Two clear doors slide round the basin of a wafer polisher, one to each side, and keep hands and splashes apart. Angles are from the front middle, heights from the lower track's top.

- Lower track: a groove 5 mm wide and 5 mm deep, at radius 563.5 mm, from 0.5° to 117.5°. The track's inner edge is at radius 544.4 mm.
- Upper track: underside at 423.45 mm, with a matching groove 19 mm deep.
- Fixed panes begin at 62°; their inner face is at radius 573.5 mm. A shut door overlaps its pane.
- With both doors open, at least 900 mm of the front is free.
- The operator watches the wafers through the door, slides it by hand, and lifts it out for cleaning without tools.
- Slurry of pH 10 to 11 wets it daily.
- 80 doors a year.

Overlap and opening pull against each other here: a longer door covers more when shut but blocks more when open. I choose an arc of 64°. Shut, it reaches 64.5° and overlaps the fixed pane by 2.5°, or 25 mm. Open, its front edge stands at 53.5°, which leaves 2 × 561.5 × sin 53.5° = 903 mm between the two doors.

The height is 435.5 mm. The door stands 5 mm deep in the lower groove and reaches 7 mm into the upper one, with 12 mm free above it. Raised by a little over 5 mm, it leaves the lower groove. The fixed pane bars its way outward, so its foot swings inward by 25 mm, past the track's inner edge. This tilt of 3.4° lifts the ends of the arc by 5 mm more, which makes 10 of the 12 mm. The door then drops out of the upper groove, slides clear of the pane and comes out top first.

Clear acrylic bears the alkaline slurry. It is laser-cut flat and bent hot over a form, which is a simple tool. At 4 mm thick it has 0.5 mm of play on each side in the grooves, passes 8 mm inside the fixed pane, and weighs 1.3 kg.

The part in CadQuery (millimetres):

```python
"""Guard door. Z = 0 is its lower edge, 5 mm below the lower track's top; its arc starts at +X, not at the front middle."""

import cadquery as cq

PANE_T = 4
SLIDER_R = 563.5
PANE_H = 435.5
SLIDER_ARC = 64

pane = (
    cq.Workplane("XZ")
    .moveTo(SLIDER_R, PANE_H / 2)
    .rect(PANE_T, PANE_H)
    .revolve(SLIDER_ARC, (0, 0, 0), (0, 1, 0))
)

result = pane
```
